An autoclave's chamber needs a stiff ring at its mouth that seals against the lid, takes the lock's pull and hangs the vessel in its frame. Datum: the ring's underside, on the chamber's axis.

- Shell, 370 mm inside and 376 outside, joined to the underside.
- Lid seal: a silicone lip at 188 mm radius, on a face 23.5 mm up. Its body reaches 202.5 mm but stays 1 mm clear.
- Six catches welded on top, every 60° from the right, from 209 to 221 mm radius and 42 mm wide.
- Deck: its foam strip lies 22 mm up, from 225 to 234 mm radius.
- Frame: four M8 screws from below, 218 mm to each side, 90 mm before and behind the axis.
- Two hinge lugs on top, 169 mm to each side. Their feet span 200 to 235 mm behind the axis, with M6 screws from below at 208 and 228 mm.

The water test lifts the catches with 45 kN in all, at 212.5 mm radius. Steam reaches 134 °C. 400 a year.

The catches pull up 26 mm outside the shell's wall, so the ring wants to roll. Its section of 49 × 22 mm then bends to 45,000 × 26 / (2π) / (49 × 22² / 6) = 47 MPa on test, well below the yield of stainless steel 304.

The outline is plasma-cut from 25 mm plate in one piece with its lugs, which saves separate brackets. At the sides it widens to leave 18 mm from each M8 hole's centre to the edges. Two tongues, 30 mm wide, run back under the hinge lugs and end 3 mm behind their feet.

Welding moves the ring, so the seal face is turned afterwards. The plate leaves 1.5 mm to remove there, and the bore is cut 3 mm small in radius. The land stands 1.5 mm above the rest and is flat from 186 to 202 mm radius. The lathe can finish it without touching the catches, which stand 5 mm outside its sloped edge.

The M8 holes are tapped; the M6 ones are 6.6 mm clearance holes.

The model, in FreeCAD:

```python
"""Rim."""

import FreeCAD as App
import Part
from FreeCAD import Vector

VY = 25
BORE_R = 185
RIM_R = 234
RIM_T = 22
LAND_R = 202
LAND_H = 23.5
THIN = 1.5
HINGE_Y = 294
ARM_X = 154
ARM_T = 15
LUG_T = 12
LUG_X = ARM_X + (ARM_T + LUG_T) / 2 + THIN
LUG_FOOT = (-69, -34)
LUG_HOLES = (-61, -41)
SIDES = (-1, 1)

RIM_SCREWS = [(s * 218, u * 90) for s in SIDES for u in SIDES]
LUG_SCREWS = [(s * LUG_X, HINGE_Y - VY + y) for s in SIDES for y in LUG_HOLES]


def holes(d, places):
    return [Part.makeCylinder(d / 2, RIM_T + 2, Vector(x, y, -1)) for x, y in places]


plate = Part.makeCylinder(RIM_R, RIM_T)
width = 2 * RIM_R + 4
lugs = [Part.makeBox(width, 216, RIM_T, Vector(-width / 2, -108, 0))]  # lugs for the frame
for s in SIDES:  # tongues for the hinge
    lugs.append(Part.makeBox(30, HINGE_Y - VY + LUG_FOOT[1] + 3, RIM_T, Vector(s * LUG_X - 15, 0, 0)))
plate = plate.multiFuse(lugs).removeSplitter()
plate = plate.makeFillet(6, [e for e in plate.Edges if e.BoundBox.ZLength > RIM_T / 2])

land = Part.makeCone(LAND_R + 2, LAND_R, LAND_H - RIM_T, Vector(0, 0, RIM_T))
rim = plate.fuse(land).removeSplitter()
rim = rim.cut(Part.makeCylinder(BORE_R, LAND_H + 2, Vector(0, 0, -1)))
bore_edge = [
    e for e in rim.Edges
    if isinstance(e.Curve, Part.Circle)
    and abs(e.Curve.Radius - BORE_R) < 0.01
    and abs(e.Curve.Center.z - LAND_H) < 0.01
]
rim = rim.makeChamfer(1, bore_edge)

result = rim.cut(holes(8, RIM_SCREWS) + holes(6.6, LUG_SCREWS))
Part.show(result)
```
